- Job: close the rear of a servo motor's housing, guide the shaft's free bearing and carry the encoder and its cover. Zero is the housing's rear face, positive rearward.
- Housing: 130 square, bore 122, M5 threads at (35, 58.3) and each quarter turn.
- The machine's M8 bolts, with 16 mm washers, are put in past the corners on a 145 circle at 45°.
- Bearing 20 × 47 × 14 from −9 to 5. The hot housing outgrows the shaft by about 0.15 mm. A spring washer behind the bearing needs 2.2 mm. The shaft's neck is 14.
- Encoder cover: seats at 12, bore 84, four M4 screws on a 103 circle at 45°.
- Encoder's holder: two M3 screws 28 either side of the axis, seated at 20.2.
- About 250 N across the bearing; IP65, O-ring cord 1.5 at both joints.
- Make 10,000 a year.

Bearing seat, two spigots and two posts on one plate call for a die casting, here A380, with the seats turned afterwards.

The bearing must slide, so its bore is 47.02 and its floor lies at 7.2, which leaves exactly the 2.2 mm for the spring washer. Its seat and the 121.96 spigot both face the housing and can be turned together.

The corners are cut back to R64 about the axis. The bolts lie at 72.5, so an 8 mm washer radius passes with 0.5 mm to spare.

Inside, the plate is hollowed to a 4.5 mm web with four ribs. The M4 threads need 8.5 mm, more than the web has, so each gets a boss on the inside. They stay blind and cannot leak. The two encoder posts are cast on, 7 mm thick at the foot, and tapped 9 deep.

The part in FreeCAD (millimetres):

```python
"""Rear shield."""

import math
import FreeCAD as App
import Part
from FreeCAD import Vector

FRAME = 130
FLANGE_T = 14
HUB_D = 62
TIE_AT = (35, 58.3)  # the M5 screws into the housing, repeated at each quarter turn
TIE_HOLE = 5.5
TIE_BORE = 10
TIE_SEAT = 5.5
HOUSING_L = 164
SHIELD_T = 12
SIDE_HALF, RELIEF_R = 41, 64  # the corners are relieved for M8 bolts with ISO 7089 washers
STOCK = 0.5  # on the machined faces of the castings
DRAFT_OUT, DRAFT_IN = 1.5, 3
EDGE_BREAK = 0.4  # at the mouths of the screws' seats, and what facing leaves of a chamfer cast round the back of the shield
WEB_T, ROOM_D, RIB_T = 4.5, 116, 2.5  # inside of the shield
POCKET = ((58.5, 22), (61.5, 22), (61.5, 38), (49.5, 38), (54, 31.5))  # cored out of the face toward the housing, at each quarter turn
CORED_W, CORED_R = 2.8, 63  # cored slots about the axis
SHIELD_SLOTS = ((16, 24), (66, 74))
SPIGOT_D, SPIGOT_L = 121.96, 5
GLAND_DEEP = 1.15
GLAND_W = 2.1
GLAND_AT = 1.4
LEAD_IN = 0.5
REAR_BEARING, REAR_BEARING_AT = (20, 47, 14), 169  # 6204
WAVE_H = 2.2
REAR_TIE_BORE, REAR_BORE = 9, REAR_BEARING[1] + 0.02  # the rear bearing slides in its seat
NECK_D = 14
COVER_SEAT = 84
COVER_SCREW_CIRCLE = 103
COVER_THREAD_L = 8.5
ENCODER_NOSE = 4.5
ENCODER_AT = 194
TETHER_T = 0.3
POST_CIRCLE, POST_D, POST_THREAD_L = 56, 7, 9  # the tether's two posts on the rear shield
SHIELD_AT = FLANGE_T + HOUSING_L
TETHER_AT = ENCODER_AT + ENCODER_NOSE - TETHER_T
POST_TOP = TETHER_AT - SHIELD_AT
REAR_SEAT = REAR_BEARING_AT - SHIELD_AT  # the rear boss's mouth and floor, in the shield's own z
REAR_FLOOR = REAR_SEAT + REAR_BEARING[2] + WAVE_H
COVER_SPIGOT = COVER_SEAT - 0.06
ORIGIN = Vector(0, 0, 0)
AXIS = Vector(0, 0, 1)


def tan(degrees):
    return math.tan(math.radians(degrees))


def turned(point, degrees):
    """A point of the XY plane, turned about the origin."""
    c, s = math.cos(math.radians(degrees)), math.sin(math.radians(degrees))
    return Vector(point[0] * c - point[1] * s, point[0] * s + point[1] * c, 0)


def pattern(point, count):
    return [turned(point, 360 * k / count) for k in range(count)]


def across(r, y):
    """The point at height y on the circle of radius r about the origin."""
    return Vector(math.sqrt(r**2 - y**2), y, 0)


def arc(centre, start, end):
    """Three points of the short arc about a centre."""
    middle = (start - centre) + (end - centre)
    middle = centre + middle * ((start - centre).Length / middle.Length)
    return [start, middle, end]


def rounded(points, radius):
    """The arcs that round the corners of a polygon."""
    points = [Vector(x, y, 0) for x, y in points]
    arcs = []
    for before, point, after in zip(points[-1:] + points[:-1], points, points[1:] + points[:1]):
        a = (before - point).normalize()
        b = (after - point).normalize()
        half = a.getAngle(b) / 2
        bisector = (a + b).normalize()
        reach = radius / math.tan(half)
        middle = point + bisector * (radius / math.sin(half) - radius)
        arcs.append([point + a * reach, middle, point + b * reach])
    return arcs


def inset(points, distance):
    """An arc of a counterclockwise outline, moved toward the inside."""
    circle = Part.Circle(*points)
    centre = circle.Center
    convex = (points[1] - points[0]).cross(points[2] - points[1]).z > 0
    scale = 1 - (distance if convex else -distance) / circle.Radius
    return [centre + (p - centre) * scale for p in points]


def outline(arcs, z):
    """A closed wire at z of arcs, and of the lines between them."""
    arcs = [[p + Vector(0, 0, z) for p in points] for points in arcs]
    edges = []
    for points, following in zip(arcs, arcs[1:] + arcs[:1]):
        edges.append(Part.Arc(*points).toShape())
        if (following[0] - points[2]).Length > 1e-6:
            edges.append(Part.LineSegment(points[2], following[0]).toShape())
    return Part.Wire(edges)


def drafted(arcs, z, height, draft):
    """A solid on a smooth counterclockwise outline at z, narrower toward its top."""
    top = [inset(points, height * tan(draft)) for points in arcs]
    return Part.makeLoft([outline(arcs, z), outline(top, z + height)], True, True)


def revolved(points):
    """The solid of a half section through (r, z), revolved about Z."""
    points = [Vector(r, 0, z) for r, z in points]
    return Part.Face(Part.makePolygon(points + points[:1])).revolve(ORIGIN, AXIS, 360)


TIES = pattern(TIE_AT, 4)
COVER_SCREWS = pattern(turned((COVER_SCREW_CIRCLE / 2, 0), 45), 4)
POSTS = pattern((POST_CIRCLE / 2, 0), 2)


def frame_outline(radius):
    """The arcs of the motor's four sides, with the round relief between each and the next."""
    corner = Vector(FRAME / 2 - radius, SIDE_HALF - radius, 0)
    notch = across(RELIEF_R + radius, SIDE_HALF + radius)
    foot = notch * (RELIEF_R / (RELIEF_R + radius))
    upper = [arc(corner, corner + Vector(radius, 0, 0), corner + Vector(0, radius, 0)),
             arc(notch, notch - Vector(0, radius, 0), foot)]
    lower = [[Vector(p.x, -p.y, 0) for p in reversed(points)] for points in reversed(upper)]
    relief = arc(ORIGIN, foot, Vector(foot.y, foot.x, 0))
    side = lower + upper + [relief]
    return [[turned(p, 90 * k) for p in points] for k in range(4) for points in side]


def spigot_cut(face, way, diameter, reach):
    """What the lathe takes off round a spigot: the joint face at z = face, the seat and its O-ring groove."""
    r = diameter / 2
    steps = [(reach, 0), (r, 0), (r, GLAND_AT), (r - GLAND_DEEP, GLAND_AT), (r - GLAND_DEEP, GLAND_AT + GLAND_W), (r, GLAND_AT + GLAND_W),
             (r, SPIGOT_L - LEAD_IN), (r - LEAD_IN, SPIGOT_L), (r - LEAD_IN, SPIGOT_L + 1), (reach, SPIGOT_L + 1)]
    return revolved([(x, face + way * z) for x, z in steps])


def slot_outline(start, end):
    """The arcs of a slot about the axis, with round ends."""
    w, middle = CORED_W / 2, (start + end) / 2
    outer = [turned((CORED_R + w, 0), a) for a in (start, middle, end)]
    inner = [turned((CORED_R - w, 0), a) for a in (end, middle, start)]
    return [outer, [outer[2], turned((CORED_R, w), end), inner[0]],
            inner, [inner[2], turned((CORED_R, -w), start), outer[0]]]


def joint_pockets(slots, face, deep):
    """What the die's core takes out of the thick corners, from the joint face at z = face."""
    cores = [drafted(rounded(POCKET, 1.2), face, deep, DRAFT_IN)]
    for start, end in slots:
        cores.append(drafted(slot_outline(start, end), face, deep - 0.5, DRAFT_IN))
    return [core.rotated(ORIGIN, AXIS, 90 * k) for core in cores for k in range(4)]


def ribbed_hollow(diameters, mouth, rib_top, floor, draft, blend, rib_w, first):
    """A ring-shaped hollow of a casting, with four blended ribs on its floor. Mouth, rib_top and floor are z; the diameters hold at rib_top."""
    inner, outer, ledge = diameters[0] / 2, diameters[1] / 2, 0.3
    flare = abs(mouth - rib_top) * tan(draft)
    radius = 1.3 * blend + abs(floor - rib_top) * tan(draft)
    r_in, r_out, half = inner + ledge, outer - ledge, rib_w / 2

    # one room between two ribs, along X and along Y
    near = across(r_in + radius, half + radius)
    far = across(r_out - radius, half + radius)
    lower = [arc(near, near * (r_in / (r_in + radius)), Vector(near.x, half, 0)),
             arc(far, Vector(far.x, half, 0), far * (r_out / (r_out - radius)))]
    upper = [[Vector(p.y, p.x, 0) for p in reversed(points)] for points in reversed(lower)]
    arcs = lower + [arc(ORIGIN, lower[-1][2], upper[0][0])] + upper + [arc(ORIGIN, upper[-1][2], lower[0][0])]
    room = drafted(arcs, rib_top, floor - rib_top, draft)
    room = room.makeFillet(blend, [e for e in room.Edges if e.CenterOfMass.z > floor - 0.01])

    ring = revolved([(inner - flare, mouth), (inner, rib_top), (outer, rib_top), (outer + flare, mouth)])
    return ring.fuse([room.rotated(ORIGIN, AXIS, first + 90 * k) for k in range(4)]).removeSplitter()


def rear_shield_casting():
    floor, rim, bore = SHIELD_T - WEB_T, SPIGOT_D / 2 + STOCK, REAR_BEARING[1] / 2 - STOCK
    lip, seat = SHIELD_T + SPIGOT_L, COVER_SEAT / 2
    casting = drafted(frame_outline(2), -STOCK, SHIELD_T + 2 * STOCK, DRAFT_OUT)
    casting = casting.makeChamfer(STOCK + EDGE_BREAK, [e for e in casting.Edges if e.CenterOfMass.z > SHIELD_T])
    casting = casting.fuse(revolved([(0, 0), (rim, 0), (rim - 0.2, -SPIGOT_L), (HUB_D / 2, -SPIGOT_L), (HUB_D / 2, REAR_SEAT), (0, REAR_SEAT)]))
    casting = casting.fuse(revolved([(0, SHIELD_T), (seat + STOCK, SHIELD_T), (seat + 0.3, lip), (0, lip)])).removeSplitter()
    # the well of the encoder, and the posts of its tether
    casting = casting.cut(revolved([(0, lip), (0, SHIELD_T), (seat - 5, SHIELD_T), (seat - 4.5, lip)]))
    casting = casting.fuse([Part.makeCone(POST_D / 2, POST_D / 2 - 0.25, POST_TOP - SHIELD_T, p + Vector(0, 0, SHIELD_T)) for p in POSTS]).removeSplitter()
    # the room for the coils' connections, with four ribs and the bosses of the cover's screws
    casting = casting.cut(ribbed_hollow((HUB_D + 0.5, ROOM_D - 0.5), REAR_SEAT - 1, 0, floor, DRAFT_IN, 1.2, RIB_T, 45))
    casting = casting.fuse([Part.makeCone(3.6, 4.1, floor + 2, p + Vector(0, 0, -1)) for p in COVER_SCREWS]).removeSplitter()
    casting = casting.cut(revolved([(0, REAR_SEAT), (bore + 0.3, REAR_SEAT), (bore - 0.3, REAR_FLOOR - STOCK), (NECK_D / 2 + 1.4, REAR_FLOOR - STOCK), (NECK_D / 2 + 1, SHIELD_T), (0, SHIELD_T)]))
    for p in TIES:
        casting = casting.cut(Part.makeCone(TIE_BORE / 2 - 1.1, TIE_BORE / 2 - 0.7, TIE_SEAT, p + Vector(0, 0, SHIELD_T + STOCK - TIE_SEAT)))
        casting = casting.cut(Part.makeCone(TIE_HOLE / 2 - 0.8, TIE_HOLE / 2 - 0.1, SHIELD_T + 2 * STOCK, p + Vector(0, 0, -STOCK)))
    return casting.cut(joint_pockets(SHIELD_SLOTS, -STOCK, floor + STOCK)).removeSplitter()


bore = REAR_BORE / 2
shield = rear_shield_casting()
shield = shield.cut(spigot_cut(0, -1, SPIGOT_D, FRAME))
shield = shield.cut(spigot_cut(SHIELD_T, 1, COVER_SPIGOT, FRAME))
shield = shield.cut(revolved([(0, REAR_SEAT), (bore + LEAD_IN, REAR_SEAT), (bore, REAR_SEAT + LEAD_IN), (bore, REAR_FLOOR), (0, REAR_FLOOR)]))
for p in TIES:
    shield = shield.cut(Part.makeCylinder(TIE_HOLE / 2, SHIELD_T, p))
    shield = shield.cut(Part.makeCylinder(REAR_TIE_BORE / 2, TIE_SEAT, p + Vector(0, 0, SHIELD_T - TIE_SEAT)))
    shield = shield.cut(Part.makeCone(REAR_TIE_BORE / 2, REAR_TIE_BORE / 2 + EDGE_BREAK, EDGE_BREAK, p + Vector(0, 0, SHIELD_T - EDGE_BREAK)))
for p in COVER_SCREWS:
    shield = shield.cut(Part.makeCylinder(2, COVER_THREAD_L, p + Vector(0, 0, SHIELD_T - COVER_THREAD_L)))  # M4
for p in POSTS:
    shield = shield.cut(Part.makeCylinder(1.5, POST_THREAD_L, p + Vector(0, 0, POST_TOP - POST_THREAD_L)))  # M3

result = shield.removeSplitter()
Part.show(result)
```
